The lift ram of our pallet stacker stands between the two legs, and something has to carry its foot. That is this part, 300 a year.

Datum: truck centreline, fork heel and floor, in mm. The legs' inner faces are at x -145 and 145, from z 25 to 75. The ram's axis is at x 0, y -120. Its foot presses on a 20 mm sill plate that lies on this part at z 75. An M10 thread in the foot, 17 deep, opens downward at z 76 and must be reached from below.

At the relief pressure of 16 MPa on a 55 mm bore, the ram pushes down with 38 kN.

The bulkhead is at y -220 and the lowered carriage at y -40. Nothing may hang lower than 20 above the floor, and no screw head may stand out below.

Treat it as a beam of 290 mm between the legs with 38 kN in the middle: 38 x 0.29 / 4 = 2.8 kN m, ignoring any help from the sill.

A flat bar 100 mm wide and 50 mm deep, the legs' own depth, carries this. With the countersink's 22 mm taken off the full depth, the stress is about 85 MPa in S355. The top lies flush with the legs, so the sill rests on all three.

One hole goes through the middle for an M10 x 65 screw, which holds the ram's foot down. It is countersunk from below, so nothing stands out toward the floor.

The bar is sawn to 290 mm and welded to both legs. It lies from y -170 to -70, clear of bulkhead and carriage.

The model, in CadQuery:

```python
"""Leg tie. The origin is the middle of its underside, which lies at x 0, y -120, z 25 in the truck."""

import cadquery as cq

CLEAR = {3: 3.4, 4: 4.5, 5: 5.5, 6: 6.6, 8: 9, 10: 11, 12: 13.5, 16: 17.5}  # ISO 273 medium
leg_w = 100
leg_h = 50
leg_tie_w = 100
fork_x = 195


def sink(body, face, d):
    """A through hole for an ISO 10642 screw."""
    return body.faces(face).workplane(origin=(0, 0, 0)).cskHole(CLEAR[d], 2 * 1.12 * d, 90)


bar = cq.Workplane("XY").box(2 * fork_x - leg_w, leg_tie_w, leg_h, centered=(True, True, False))
bar = sink(bar, "<Z", 10)

result = bar
```
